A panning underwater camera needs a sealed housing for its lamp, on the flat right side of its hood, 37 mm from the pan axis. Datum is that face, level with the lamp. The hood is 88 mm long and its top is 36 mm above datum. Its 8 mm cable hole lies 10 mm ahead of the pan axis, with M4 screws from inside 13 mm above and below. The lamp gives off 3 W and sits on a wedge of 33 mm diameter, held by an M3 screw 11 mm above its axis. In front come a 34 × 2 O-ring, a stepped glass window of 38.6 mm and an M40 × 1 screwed bezel. An M3 × 6 blanking screw also goes into the pod's front, 5 mm out from the hood and 24 mm below datum. Fixed walls stand 96 mm from the pan axis, and a deck lies 44 mm below datum. Depth is 10 m; make 30 a year.

Three watts behind glass must leave through the wall, so the pod is solid aluminium 6061, milled from a block, with the wedge seated directly on metal.

One stepped bore from the front takes everything in order: M40 × 1 for the bezel, 39 mm for window and O-ring down to 9 mm, 34 mm to the wedge's seat at 28 mm, then 10 mm for the lead. The lead's bore meets an 8 mm cross hole from the hood, so no cable runs in the water. Shallow seats round that hole and both M4 threads take O-rings, because each is a way in for water.

The block is 86 mm long, 48 mm wide and 66 mm high, with its top flush with the hood and its underside 30 mm below datum. Its outer corners are rounded and sweep 94.7 mm as the camera pans, inside the 96 mm allowed. That leaves 2.5 mm outside the bezel's thread. The M3 hole for the blanking screw also enters the front face; it is blind, 9 mm deep, so no water gets in by it.

The model, in FreeCAD:

```python
"""Lamp pod. Its top is flush with the hood's."""

import FreeCAD as App
import Part
from FreeCAD import Vector

HOOD_TOP = 75
POD_Z, POD_SIZE, EYE_OUT, BEZEL_D = 39, (86, 48, 60), 25.5, 40
POD_CABLE = -10
POD_SCREW = 13
POD_DOT = (5, -24)
SEAT_DEPTH = 28
POD_DEPTH = 42
POD_BORE = 10
BEZEL_THREAD = 7
WINDOW_DEPTH = 9
WEDGE_SCREW = (11, 6)


def holes(shape, points, direction, d, depth):
    """Holes into a shape, from points on its face along direction."""
    for p in points:
        shape = shape.cut(Part.makeCylinder(d / 2, depth, p, direction))
    return shape


def pod(side, top):
    """y runs from the hood's face toward that side; the window looks along -x."""
    length, width, height = POD_SIZE
    front, inner = Vector(1, 0, 0), Vector(0, side, 0)
    part = Part.makeBox(length, width, height / 2 + top, Vector(-length / 2, min(0, side * width), -height / 2))
    for x, r in ((length / 2, 3), (-length / 2, 1.5)):
        middle = Vector(x, side * width, (top - height / 2) / 2)
        part = part.makeFillet(r, [e for e in part.Edges if e.CenterOfMass.distanceToPoint(middle) < 1e-4])

    eye = Vector(-length / 2, side * EYE_OUT, 0)
    part = holes(part, [eye], front, BEZEL_D, BEZEL_THREAD)  # M40 x 1
    part = holes(part, [eye], front, BEZEL_D - 1, WINDOW_DEPTH)
    part = holes(part, [eye], front, BEZEL_D - 6, SEAT_DEPTH)
    part = holes(part, [eye], front, POD_BORE, POD_DEPTH)
    part = holes(part, [eye + Vector(SEAT_DEPTH, 0, WEDGE_SCREW[0])], front, 3, 7.5)  # M3

    cable = Vector(POD_CABLE, 0, 0)
    screws = [Vector(POD_CABLE, 0, z) for z in (-POD_SCREW, POD_SCREW)]
    part = holes(part, [cable], inner, 8, EYE_OUT)
    part = holes(part, [cable], inner, 16, 1.5)  # for an O-ring 12 x 2
    part = holes(part, screws, inner, 8.2, 1.1)  # for O-rings 5 x 1.5
    part = holes(part, screws, inner, 4, 13)  # M4
    return part


part = pod(1, HOOD_TOP - POD_Z)
part = holes(part, [Vector(-POD_SIZE[0] / 2, *POD_DOT)], Vector(1, 0, 0), 3, 9)  # M3

result = part
Part.show(result)
```
